This is the core of a small feeler wheel that rolls on solar glass and drops when the row ends.

- It turns on a fixed stainless pin of 5.95 mm.
- The pin is held in a fork whose legs are 27 mm apart inside.
- A soft polyurethane tread, 22 mm wide and 70 mm across, is moulded on at a diameter of 54 mm. It must not creep or come off.
- Load: under 5 N, with light knocks at the 20 mm gaps between panels.
- Speed: up to 115 rpm, for about an hour and a half a day.
- Sand, sun and rain; nobody will oil it.
- 1,200 a year.

With 5 N and 115 rpm, a ball bearing would be one more thing for sand to spoil. A plain plastic bore on a steel pin runs dry and is enough. I choose PA6 because it wears well on steel and polyurethane bonds to it in the mould, so the rim stays a plain cylinder, 54 x 22 mm.

The bore is 6.1 mm, which leaves 0.15 mm on the pin for damp swelling and dust. Both mouths have a 0.5 mm chamfer for the pin.

A 14 mm boss on each side brings the length to 26 mm. The bosses leave 0.5 mm to each leg of the fork, guide the wheel between them, and keep the tread off the legs.

The disc stays solid, since its weight helps the wheel to drop. Turned from bar with a reamed bore, it needs no mould of its own.

CAD program (build123d, mm):

```python
"""Sensor hub."""

from build123d import *

LEAD_IN = 0.5
TYRE_T = 8
SENSOR_D = 70
SENSOR_W = 22
SENSOR_HUB_L = 26
PIN_D = 6
PIN_HEAD_D = 10


def turned(profile):
    """Half section (radius, z), ready to revolve about z."""
    with BuildSketch(Plane.XZ) as half:
        with BuildLine():
            Polyline(*profile, close=True)
        make_face()
    return half.sketch


def bossed_hub(d, width, boss_d, length, bore):
    """Profile of a disc with a boss on each side."""
    half = [(d / 2, width / 2), (boss_d / 2, width / 2), (boss_d / 2, length / 2), (bore / 2 + LEAD_IN, length / 2), (bore / 2, length / 2 - LEAD_IN)]
    return [(r, -z) for r, z in reversed(half)] + half


SENSOR_HUB = bossed_hub(SENSOR_D - 2 * TYRE_T, SENSOR_W, PIN_HEAD_D + 4, SENSOR_HUB_L, PIN_D + 0.1)

with BuildPart() as hub:
    revolve(turned(SENSOR_HUB), Axis.Z)

result = hub.part
```
